A gantry runs along a long beam on a machine bed. Halfway between the legs this part props the beam on a tie that runs parallel below it, so that the two sag together.

- Beam above: steel tube 160 mm wide, corners R16, underside 440 above the floor.
- Tie below: steel tube 100 mm wide, corners R12, top 305 above the floor.
- Both have the same centre line, and the part stands on it.
- Load: 2.7 kN downward at most, from the gantry and half of the loaded table. It comes and goes with each pass.
- It is permanently joined at both ends, indoors, among iron dust.
- 400 a year.

The distance between beam and tie fixes the length at 135 mm. The section is free, and the load hardly matters: 70 mm square tube with 5 mm walls has 1240 mm² of steel, so 2.7 kN gives 2 MPa.

The weld at the foot decides the width. Between its rounded corners the tie is flat for 76 mm. A 70 mm tube stands wholly on that flat, with 3 mm to spare on each side, so there is no open gap under its edges. An 80 mm tube would hang over the curves.

It is S235, like its neighbours, sawn square at both ends and welded all round.

The model, in FreeCAD:

```python
"""Strut. Its foot is on z = 0, the top of the tie, 305 above the floor."""

import FreeCAD as App
import Part
from FreeCAD import Vector

SKIRT_Z = 205
SIDE_H = 240
SIDE_TOP = 680
TIE = 100
STRUT = 70
STRUT_WALL = 5
SIDE_Z = SIDE_TOP - SIDE_H


def slab(w, h, r, z0, z1):
    """A rectangle with round corners, extruded from z0 to z1."""
    box = Part.makeBox(w, h, z1 - z0, Vector(-w / 2, -h / 2, z0))
    corners = [e for e in box.Edges
               if abs(e.Vertexes[0].Z - e.Vertexes[1].Z) > (z1 - z0) / 2]
    return box.makeFillet(r, corners)


def tube(w, h, wall, z0, z1):
    outside = slab(w, h, 2 * wall, z0, z1)
    inside = slab(w - 2 * wall, h - 2 * wall, wall, z0, z1)
    return outside.cut(inside)


strut = tube(STRUT, STRUT, STRUT_WALL, 0, SIDE_Z - SKIRT_Z - TIE)

result = strut
Part.show(result)
```
